This plate is the floor of an eight-arm drone's hub. Datum: hub centre, y to the nose, arms at 22.5° + k × 45°.

- Eight arm brackets stand on it. Each has two 4.95 mm spigots, 1.7 mm long, at radius 96 and 9 mm either side of the arm's line, with an M3 thread in each. Outboard of radius 107 the bracket, 25 mm wide, passes down through the plate.
- M3 screws for posts: (±70, ±70) and (±49.7, ±26.5). Landing gear: (±70.7, ±26.5). Payload hangers: (±47, ±50) and (±65, ±50).
- Circuit boards on centred M3 squares of 30.5 and 45 mm. They must not short on the plate.
- Battery and camera leads come up near nose and tail.
- Each arm pulls its spigot pair outward with 250 N.
- 200 a year, at low cost. The shop cannot extract conductive dust.

Phenolic laminate insulates the boards, and its dust is not conductive. Routing from sheet needs no dedicated tool.

The plate is 2 mm thick. The 1.7 mm spigots therefore end 0.3 mm below its outer face, and the screw heads clamp the plate and not the spigot. Less its 0.3 mm chamfer, each spigot presses on its 5 mm hole with 125 / (4.95 × 1.4) = 18 MPa.

The bracket notches are 26 mm wide, 0.5 mm clear on each side, and start at radius 106.5. That leaves 8 mm of laminate outboard of each spigot hole against tearing out. The notches' inside corners have a 1.6 mm radius for the cutter.

Four slots of 44 × 18 mm, on the lines of the nose and tail arms, let the leads through. Elsewhere the floor stays closed under the boards. The 3 mm holes near the rim and on a 104 × 76 mm pattern are free for the buyer's fittings.

CAD program (FreeCAD, mm):

```python
"""Bottom plate."""

from math import cos, radians, sin, tan

import FreeCAD as App
import Part
from FreeCAD import Vector

ARMS = 8
ARM_STEP = 360 / ARMS
M3_CLEAR = 3.2
PLATE_T = 2
HUB_Z = 435  # underside of the bottom plate: folded arms hang clear of the floor
FLANK_R = 108.5  # middle of a hollow flank
EAR_ROOT_R, EAR_ROOT_W = 113.5, 35
EAR_TIP_R, EAR_TIP_W, EAR_CORNER = 127, 28, 2
ROUTED_CORNER = 1.6  # inside corners of the plates
BOTTOM_CENTRE_D = 3.4
SPARE_D = 3
RIM_HOLES = [(95, 0), (-95, 0), (0, -99), (-7.5, 99)]  # through both plates, free for the buyer's fittings
SPARE_PATTERN = (104, 76)
BOARD_SQUARES = (30.5, 45)  # standard M3 patterns of a flight controller and a power board
NOSE_Y, NOSE_W = 113, 56
TAB_Y, TAB_W = 115, 34
NOTCH_PLAY = 0.5  # round a fold bracket in the bottom plate
LEAD_WINDOW_R, LEAD_WINDOW = 60, (44, 18)  # battery and gimbal leads come up through these
POST_R = 99
PIVOT_R = 114
BRACKET_W = 25
HORN_BACK = -7
BACK_SCREWS = [(-18, y) for y in (-9, 9)]
PILOT_D = 5
SKID_X = 190
STRUT_Y = 26.5
LEAN = 16
PAD_D = 24
SKID_Z = PAD_D / 2
STRUT_TOP_X = SKID_X - (HUB_Z - SKID_Z) * tan(radians(LEAN))
LEG_POST_X = -19
LEG_SCREW_X = 2
RAIL_X = 61
HANGER_Y, HANGER_SCREW_XS = 50, (-14, 4)
ARM_ANGLES = [ARM_STEP / 2 + ARM_STEP * k for k in range(ARMS)]
SIDES = [0, 180]
Z_AXIS = Vector(0, 0, 1)


def turned_place(angle, x=0, y=0):
    """A frame at x and y, turned about the hub's axis."""
    return App.Placement(Vector(), App.Rotation(Z_AXIS, angle)) * App.Placement(Vector(x, y, 0), App.Rotation())


PIVOTS = [turned_place(a, PIVOT_R) for a in ARM_ANGLES]
LEG_TOPS = [turned_place(s, STRUT_TOP_X, y) for s in SIDES for y in (-STRUT_Y, STRUT_Y)]
HANGERS = [turned_place(s, RAIL_X, y) for s in SIDES for y in (-HANGER_Y, HANGER_Y)]


def plan(places, points):
    """The x and y in the frame of the same points on several pieces."""
    return [tuple(place.multVec(Vector(*point, 0)))[:2] for place in places for point in points]


BACK_HOLES = plan(PIVOTS, BACK_SCREWS)
RIM_POSTS = plan([turned_place(45 + 90 * k) for k in range(4)], [(POST_R, 0)])
LEG_POSTS = plan(LEG_TOPS, [(LEG_POST_X, 0)])
INSIDE_HOLES = plan(LEG_TOPS, [(LEG_SCREW_X, 0)]) + plan(HANGERS, [(x, 0) for x in HANGER_SCREW_XS])
POSTS = RIM_POSTS + LEG_POSTS
SPARE_HOLES = [(x * SPARE_PATTERN[0] / 2, y * SPARE_PATTERN[1] / 2) for x in (-1, 1) for y in (-1, 1)]
BOARD_HOLES = [(x * s / 2, y * s / 2) for s in BOARD_SQUARES for x in (-1, 1) for y in (-1, 1)]


def turned(point, angle):
    x, y, a = *point, radians(angle)
    return x * cos(a) - y * sin(a), x * sin(a) + y * cos(a)


def corners(solid, *points):
    """The plate-high upright edge nearest to each point."""
    middles = [Vector(*p, PLATE_T / 2) for p in points]
    return [min(solid.Edges, key=lambda e: e.CenterOfMass.distanceToPoint(m)) for m in middles]


def hub_outline():
    """Eight tapered ears with a hollow flank between each two."""
    ear = [(EAR_ROOT_R, -EAR_ROOT_W / 2), (EAR_TIP_R, -EAR_TIP_W / 2), (EAR_TIP_R, EAR_TIP_W / 2), (EAR_ROOT_R, EAR_ROOT_W / 2)]
    edges = []
    for a in ARM_ANGLES:
        points = [Vector(*turned(p, a), 0) for p in ear]
        edges += [Part.LineSegment(p, q).toShape() for p, q in zip(points, points[1:])]
        middle = Vector(*turned((FLANK_R, 0), a + ARM_STEP / 2), 0)
        end = Vector(*turned(ear[0], a + ARM_STEP), 0)
        edges.append(Part.Arc(points[3], middle, end).toShape())
    hub = Part.Face(Part.Wire(edges)).extrude(Vector(0, 0, PLATE_T))
    return hub.makeFillet(ROUTED_CORNER, corners(hub, *[turned(p, a) for a in ARM_ANGLES for p in ear[::3]]))


def lead_window():
    """A slot along x, centred at LEAD_WINDOW_R."""
    r = LEAD_WINDOW[1] / 2
    x1 = LEAD_WINDOW_R - LEAD_WINDOW[0] / 2 + r
    x2 = LEAD_WINDOW_R + LEAD_WINDOW[0] / 2 - r
    wire = Part.Wire([
        Part.LineSegment(Vector(x1, -r, 0), Vector(x2, -r, 0)).toShape(),
        Part.Arc(Vector(x2, -r, 0), Vector(x2 + r, 0, 0), Vector(x2, r, 0)).toShape(),
        Part.LineSegment(Vector(x2, r, 0), Vector(x1, r, 0)).toShape(),
        Part.Arc(Vector(x1, r, 0), Vector(x1 - r, 0, 0), Vector(x1, -r, 0)).toShape(),
    ])
    return Part.Face(wire).extrude(Vector(0, 0, PLATE_T))


def holes(points, diameter):
    return [Part.makeCylinder(diameter / 2, PLATE_T + 2, Vector(x, y, -1)) for x, y in points]


def around(shape, angles):
    return [shape.rotated(Vector(), Z_AXIS, a) for a in angles]


outline = hub_outline()
side_x, side_y = turned((EAR_ROOT_R, -EAR_ROOT_W / 2), ARM_STEP / 2)
notch_from = PIVOT_R + HORN_BACK - NOTCH_PLAY

# no ears below
ear_cut = Part.makeBox(EAR_ROOT_W, EAR_ROOT_W, PLATE_T, Vector(EAR_ROOT_R, -EAR_ROOT_W / 2, 0))
plate = outline.cut(around(ear_cut, ARM_ANGLES))
plate = plate.multiFuse([
    Part.makeBox(2 * side_x, 2 * side_y, PLATE_T, Vector(-side_x, -side_y, 0)),
    Part.makeBox(NOSE_W, NOSE_Y, PLATE_T, Vector(-NOSE_W / 2, 0, 0)),
    Part.makeBox(TAB_W, TAB_Y, PLATE_T, Vector(-TAB_W / 2, 0, 0)),
]).removeSplitter()

# the brackets' cheeks pass through these notches
notch_w = BRACKET_W + 2 * NOTCH_PLAY
notch = Part.makeBox(EAR_ROOT_W, notch_w, PLATE_T, Vector(notch_from, -notch_w / 2, 0))
notch = notch.makeFillet(ROUTED_CORNER, corners(notch, (notch_from, -notch_w / 2), (notch_from, notch_w / 2)))
plate = plate.cut(around(notch, ARM_ANGLES))
plate = plate.cut(around(lead_window(), [a for a in ARM_ANGLES if abs(sin(radians(a))) > 0.5]))

plate = plate.makeFillet(ROUTED_CORNER, corners(plate, (TAB_W / 2, NOSE_Y), (-TAB_W / 2, NOSE_Y)))
mouths = [turned((EAR_ROOT_R, side * BRACKET_W / 2), a) for a in ARM_ANGLES for side in (-1, 1)]
plate = plate.makeFillet(EAR_CORNER, corners(plate, *mouths))

plate = plate.cut(
    holes([(0, 0)], BOTTOM_CENTRE_D)
    + holes(RIM_HOLES + SPARE_HOLES, SPARE_D)
    + holes(POSTS + INSIDE_HOLES + BOARD_HOLES, M3_CLEAR)
    + holes(BACK_HOLES, PILOT_D)
)

result = plate.removeSplitter()
Part.show(result)
```
